An attendant behind a powered hotel chair reaches for a push button near the top of each wooden back post. The button is bought: a 16 mm body reaching 28 mm below a 20 mm bezel, pressed straight down, with its lead leaving below. It is bedded in silicone, without a nut, so that it can be pushed out again. Its axis must stand 16 mm inward from the post's inner face. The post is 20 mm thick and can be bored up to 10 mm deep at the block's centre height. Hands will brush and grip the block in passing, sometimes wet; it should match the varnished wooden frame. Each chair has two, so 40 are wanted a year.

The holder is a small beech block, routed and varnished like the frame. It stands 33 mm out from the post, is 34 mm wide and 30 mm high. A 16 mm hole goes straight through from top to bottom: the 28 mm body is hidden inside, and the lead comes out below.

With the hole's axis 16 mm from the post, 8 mm of wood remains on the post side and 9 mm on the other three. The top leaves a full seat for the 20 mm bezel.

A round tenon, 20 mm across and 9.5 mm long, is milled on the end. It stops half a millimetre short of the 10 mm bore's floor, so the shoulder closes tight and surplus glue has somewhere to go. Glue on tenon and shoulder stops the block turning. The two outer upright corners are rounded to 8 mm for passing hands. The edges round the top and bottom are rounded to 2 mm, all but those against the post. Fingers close on them, and on sharp edges the varnish would wear through there first.

The model, in FreeCAD:

```python
"""Button block."""

import FreeCAD as App
import Part
from FreeCAD import Vector

RIGHT = Vector(-1, 0, 0)
DOWN = Vector(0, 0, -1)
FRAME_X = 203
BLOCK = (33, 34, 30)
BUTTON_X = 187
BUTTON_D = 16
TENON_D, TENON_L = 20, 10

BLOCK_CORNER = 8
SMALL_EDGE = 2

length, width, height = BLOCK
block = Part.makeBox(length, width, height, Vector(0, -width / 2, -height / 2))

corners = [e for e in block.Edges
           if e.BoundBox.ZLength > height / 2 and e.CenterOfMass.x > length - 0.01]
block = block.makeFillet(BLOCK_CORNER, corners)

rims = [e for e in block.Edges if abs(abs(e.CenterOfMass.z) - height / 2) < 0.01]
block = block.makeFillet(SMALL_EDGE, [e for e in rims if e.CenterOfMass.x > 1])  # those against the post stay sharp

tenon = Part.makeCylinder(TENON_D / 2, TENON_L - 0.5, Vector(0, 0, 0), RIGHT)
button_hole = Part.makeCylinder(BUTTON_D / 2, height, Vector(FRAME_X - BUTTON_X, 0, height / 2), DOWN)

result = block.fuse(tenon).removeSplitter().cut(button_hole)
Part.show(result)
```
